Behind the user of a standing frame a padded flap closes the trunk hoop; this part forms one end of the flap and sets its width. Its outer end joins a vertical steel barrel, 22 mm in diameter and 35 mm high, which sits in a fork with a 35.6 mm slot that the part must also pass through. Measured from the barrel's axis toward the middle, a rectangular sleeve with a 16 × 36 mm inside, the long side upright, begins at 92 mm; the middle of the flap is at 232 mm, where an identical part comes from the other side. Each end must move 20 mm in and 25 mm out, held by screws 147 and 112 mm from the axis. The user leans back with 800 N, shared by both ends. 400 a year.

The sleeve asks for a telescopic tube, and 15 × 35 × 1.5 mm slides in it with 1 mm of play. Its 35 mm height also passes the fork's slot. S235 is enough: at the widest setting 400 N acts 117 mm outside the sleeve, which is 47 N m across the tube's thin side. With 660 mm³ that gives 71 MPa.

The tube is sawn 195 mm long, starting 8.6 mm from the barrel's axis, so it ends at 203.6 mm. That leaves 57 mm between the two bars, and 17 mm when both are pushed in. Pulled out by 25 mm, 87 mm still lie in the sleeve, and both screws still press on the bar.

The outer end is coped to the barrel's 11 mm radius, so the walls meet it closely for welding. Above and below, the weld must be dressed flush: it lies in the fork's slot, which leaves only 0.3 mm on each side. The inner end stays a plain saw cut, since it's hidden in the sleeve.

CAD program (build123d, mm):

```python
"""End bar, built about the barrel's axis: z runs toward the middle of the flap, and y is vertical."""

from build123d import *

BAR_TUBE = (15, 35, 1.5, 3)
KNUCKLE_D, KNUCKLE_H, END_BAR_COPE = 22, BAR_TUBE[1], 8.6
END_BAR_L = 195


def tube_section(width, height, wall, radius):
    with BuildSketch() as section:
        RectangleRounded(width, height, radius)
        RectangleRounded(width - 2 * wall, height - 2 * wall, radius - wall, mode=Mode.SUBTRACT)
    return section.sketch


with BuildPart() as bar:
    extrude(Plane.XY.offset(END_BAR_COPE) * tube_section(*BAR_TUBE), amount=END_BAR_L)
    Cylinder(KNUCKLE_D / 2, 2 * KNUCKLE_H, rotation=(90, 0, 0), mode=Mode.SUBTRACT)

result = bar.part
```
